Two outboard thrusters hang at the stern of a small catamaran. This part lies between their brackets and the rear cross beam.

- Datum: the beam's centreline amidships. The beam is 40 mm square, with a continuous M8 nut slot along the middle of its rear face.
- Each bracket has a flat face 54 mm wide and 108 high, centred 255 mm off amidships and 63 below the datum. Two M8 bolts pass through it, 43 and 83 below the datum.
- Behind each bracket, 6.35 mm plates continue the beam's rear face downward and take the bolt heads.
- Hull fittings at both ends leave 683 mm between them.
- Worst load per bracket: 100 N m when a thruster strikes something, tipping the bracket about its top edge.
- Constant spray and sun. Twenty a year.

Beam and plates already carry the bending, so this part is a pad that spreads the brackets' pressure and ties both to the beam. Plywood 22 mm thick does that at about 1.4 kg; aluminium of the same size would weigh 5.7.

In a strike the lower bolt pulls 100,000 × 74 / (74² + 34²) = 1,120 N and the upper one 510. The bracket's top edge then presses with up to 1,630 N on a strip some 54 × 20 mm: 1.5 MPa, which plywood bears across its face.

The board is 680 long, 1.5 short of the fittings at each end. It reaches from the beam's top edge to 120 below the datum, so it covers the whole bracket face and leaves 32.5 mm of wood under the lowest holes. Six holes on the beam's centreline meet its slot. All ten holes are 9 mm, so one drill makes them. It is routed, rounded to 8 at the corners, and painted after drilling.

The model, in build123d:

```python
"""Transom board.

X runs across the boat, Y up and Z aft. The origin lies on the beam's rear face, 20 aft of the datum. REAR_BEAM_Z and BLOCK_Z are heights above the hulls' keels.
"""

from build123d import *

def grid(xs, ys):
    return [(x, y) for x in xs for y in ys]


CLEAR = {3: 3.4, 4: 4.5, 5: 5.5, 6: 6.6, 8: 9}  # ISO 273, medium
REAR_BEAM = 40
REAR_BEAM_Z = 410
TRANSOM, TRANSOM_T, TRANSOM_SCREWS = (680, 140), 22, (-315, -195, -75, 75, 195, 315)
LEG_Y = 255
BLOCK_Z = 347
BLOCK_BOLTS = (-20, 20)


def holes(points, d):
    with Locations(*points):
        Circle(d / 2, mode=Mode.SUBTRACT)


def outline(points, radius=0, mode=Mode.ADD):
    """A polygon with rounded corners in the open sketch."""
    turning = sum(a[0] * b[1] - a[1] * b[0] for a, b in zip(points, [*points[1:], points[0]]))
    face = Face(Wire.make_polygon(points if turning > 0 else points[::-1]))
    add(face.fillet_2d(radius, face.vertices()) if radius else face, mode=mode)


def span(x0, x1, y0, y1):
    return [(x0, y0), (x1, y0), (x1, y1), (x0, y1)]


TRANSOM_BOLTS = grid((-LEG_Y, LEG_Y), [BLOCK_Z + z for z in BLOCK_BOLTS])

with BuildPart() as part:
    with BuildSketch():
        outline(span(-TRANSOM[0] / 2, TRANSOM[0] / 2, REAR_BEAM / 2 - TRANSOM[1], REAR_BEAM / 2), 8)
        holes(grid(TRANSOM_SCREWS, (0,)) + [(y, z - REAR_BEAM_Z) for y, z in TRANSOM_BOLTS], CLEAR[8])
    extrude(amount=TRANSOM_T)

result = part.part
```
